A prosthetic ankle turns on two cross pins, and one pin design should serve both joints: 3,000 a year.

Measured from the middle of the pin:
- The centre piece is 18 mm wide at one joint and 13.6 mm at the other, with a 10 mm bore. An M4 set screw in it locks the pin.
- A bush of 10.03 mm bore on each side ends 19.1 mm out. It is 10 mm long beside the wide centre piece, 12 mm beside the narrow one.
- The outer cheeks end at 20.5 mm. A 0.5 mm washer lies on each, held by an M5 screw, 8 mm long under its head, that seats on the pin's end. Leave 0.1 mm of play per side.
- Load: up to 10.7 kN across the middle at every hard step, while the bushes swing through 9°.
- Rain, mud and sweat can reach the ends and the set screw. A rubber ring round the pin outside each bush, one round the bush's inner end, and thread lock on all three screws keep them off the rest.

Bending decides the steel. Half the load, 5.35 kN, acts at mid-bush, 14.1 mm out. If the wide centre piece bears evenly, the moment at the middle is 5.35 kN × (14.1 − 4.5) mm = 51 N m. On 9.98 mm diameter that is about 530 MPa. Stainless 420, hardened through, carries this and resists wear in the bushes. It stands rain, but the salt in sweat can pit it. The rings and the thread lock keep that to the pin's ends, outside the bushes, where it doesn't bend.

A sawn blank is faced and tapped at both ends, hardened, then ground centreless to 9.98 mm, which leaves 0.05 mm in the bushes. The length is 41 + 2 × 0.6 = 42.2 mm, so the end screws seat on the pin and the washers keep their play.

The M5 threads are 9.5 mm deep. Their core holes stop outside the wide centre piece, so the pin is solid where it bends most. There is no flat for the set screw, since a flat would notch that same place.

CAD program (CadQuery, mm):

```python
"""Pin."""

import math
import cadquery as cq

POINT = math.tan(math.radians(20))  # depth of a 140 degree drill point over its radius
PITCH = {1.6: 0.35, 2: 0.4, 2.5: 0.45, 3: 0.5, 4: 0.7, 5: 0.8, 8: 1.25, 10: 1.5}
CHEEK_Y = 20.5
PIN_D, PIN_PLAY, PIN_TAP, PIN_CHAMFER = 10, 0.02, 9.5, 0.5
THRUST_T, END_PLAY = 0.5, 0.1
PIN_END_Y = CHEEK_Y + THRUST_T + END_PLAY
PIN_SCREW_M = 5


def turned(profile):
    """A solid of revolution about z through corners (radius, z)."""
    return cq.Workplane("XZ").polyline(profile).close().revolve(360, (0, 0), (0, 1))


def tap_drill_depth(m, depth, pitch=None):
    return round(depth + 2 * (pitch or PITCH[m]), 1)


def tapped(m, depth, pitch=None):
    """The tool that leaves a blind thread and its core hole."""
    core, deep = (m - (pitch or PITCH[m])) / 2, tap_drill_depth(m, depth, pitch)
    return turned([(0, 1), (m / 2, 1), (m / 2, -depth), (core, -depth), (core, -deep), (0, -deep - POINT * core)])


thread = tapped(PIN_SCREW_M, PIN_TAP).translate((0, 0, PIN_END_Y))

pin = (
    cq.Workplane("XY")
    .circle((PIN_D - PIN_PLAY) / 2)
    .extrude(PIN_END_Y, both=True)
    .faces("<Z or >Z")
    .edges()
    .chamfer(PIN_CHAMFER)
    .cut(thread)
    .cut(thread.mirror("XY"))
)

result = pin
```
